A 4.5 kW servo motor turns a robot about its base through one pair of spur gears and a reducer. The part wanted is the gear on the motor. Distances count from the motor's flange face.

- Motor shaft: 32 mm, shoulder at 25 mm, end at 71 mm, with an M12 thread in the end. Its key is 10 mm wide and 36 mm long with round ends, and stands 3 mm proud.
- Driven wheel: module 2, 128 teeth, 20° pressure angle, from 66 to 88 mm, on a centre distance of 168 mm.
- The motor is lowered in with the gear on it, through a 114.3 mm bore. The room beyond is 102 mm across and ends at 92 mm.
- 55 N m at peak, both ways, at up to 3,000 rpm, in grease.
- Backlash of the pair: 0.1 mm.
- 800 a year.

The centre distance settles the teeth: 2 x 168 / 2 - 128 = 40. At 84 mm over the tips the pinion passes the motor's bore. The teeth are 24 mm wide and overlap the wheel by 1 mm on each side. At peak they carry 55 / 0.040 = 1,375 N, about 80 MPa in bending.

42CrMo4 is hobbed in the tempered state, then only the teeth's skin is induction-hardened, so the flanks need no grinding. They are thinned by 0.05 mm, half the pair's backlash.

A 50 mm hub carries the teeth out from the shaft's shoulder and leaves 5.7 mm over the keyway. The key sees 3,440 N on 26 x 3 mm, or 44 MPa. The bore is 47 mm long, 1 mm more than the shaft, so an end washer clamps the pinion and not the shaft. Washer and screw sink into a 40 mm counterbore. A 1 mm chamfer on the leading end helps the teeth into mesh.

CAD program (CadQuery, mm):

```python
"""Swing pinion. z counts from the hub's end on the shaft's shoulder, 25 mm from the motor's flange face, and away from the motor."""

import math
import cadquery as cq


def polar(radius, angle):
    return radius * math.cos(math.radians(angle)), radius * math.sin(math.radians(angle))


LEAD_IN = 0.5
BACKLASH = 0.05
KEY_SEAT = {4: (4, 2.5), 6: (6, 3.5), 10: (8, 5)}                   # DIN 6885: height, depth in the shaft
LARGE_WASHER = {4: (15, 2), 8: (24, 4), 10: (30, 4), 12: (37, 5)}   # shaft end washers: diameter, thickness
MAIN_MOTOR_SHAFT = (32, 25, 71, 12)                                 # diameter, shoulder, end, end thread
SWING_PINION = (2, 40, 24, 32, 10, (50, 64))                        # module, teeth, width, bore, key, hub diameter and whole length


def turn(profile):
    """Revolves points (radius, height) about the z axis."""
    return cq.Workplane("XZ").polyline(profile).close().revolve(360, (0, 0), (0, 1))


def tooth_angle(module, pitch, radius, backlash):
    """Half the angle that a 20 degree involute tooth takes at a radius."""
    def involute(r):
        pressure = math.acos(min(1, pitch * math.cos(math.radians(20)) / r))
        return math.tan(pressure) - pressure
    return math.degrees((math.pi * module / 2 - backlash) / 2 / pitch + involute(pitch) - involute(radius))


def flank(module, pitch, backlash, top=1.0):
    """One side of a tooth that stands on +x, as (radius, angle): the root's corner, then three points of the involute."""
    def side(rise, outward=0.0):
        radius = pitch + rise * module
        return radius, tooth_angle(module, pitch, radius, backlash) + math.degrees(outward * module / pitch)
    return side(-1.25, 0.15), side(-0.9), side(0), side(top)


def toothed(module, teeth, z0):
    """The outline of all teeth at a height."""
    points = flank(module, module * teeth / 2, BACKLASH)
    step = 360 / teeth
    outline = cq.Workplane("XY", origin=(0, 0, z0))
    for k in range(teeth):
        root, foot, middle, top = [polar(r, k * step - a) for r, a in points]
        root2, foot2, middle2, top2 = [polar(r, k * step + a) for r, a in points]
        outline = outline.lineTo(*root) if k else outline.moveTo(*root)
        outline = (
            outline.lineTo(*foot)
            .threePointArc(middle, top)
            .lineTo(*top2)
            .threePointArc(middle2, foot2)
            .lineTo(*root2)
        )
    return outline.close()


def keyway_top(bore, key):
    height, depth = KEY_SEAT[key]
    return bore / 2 + height - depth + 0.3


def pinion_seat(shaft):
    """The length of a pinion's bore, and the counterbore that takes its washer."""
    _, shoulder, end, thread = shaft
    return end - shoulder + 1, LARGE_WASHER[thread][0] + 3


module, teeth, width, bore, key, (hub, length) = SWING_PINION
seat, well = pinion_seat(MAIN_MOTOR_SHAFT)
tip = module * (teeth + 2) / 2

outside = turn([
    (0, 0),
    (hub / 2 - LEAD_IN, 0),
    (hub / 2, LEAD_IN),
    (hub / 2, length - width),
    (0, length - width),
])
inside = turn([
    (0, length),
    (well / 2 + LEAD_IN, length),
    (well / 2, length - LEAD_IN),
    (well / 2, seat),
    (bore / 2, seat),
    (bore / 2, LEAD_IN),
    (bore / 2 + LEAD_IN, 0),
    (0, 0),
])
keyway = cq.Workplane("XY").box(keyway_top(bore, key), key, seat, centered=(False, True, False))

# The teeth are chamfered at the end that slides into mesh.
chamfer = turn([(tip + 1, length - 2), (tip + 1, length + 1), (tip - 2, length + 1)])

result = (
    outside
    .union(toothed(module, teeth, length - width).extrude(width))
    .cut(inside)
    .cut(keyway)
    .cut(chamfer)
)
```
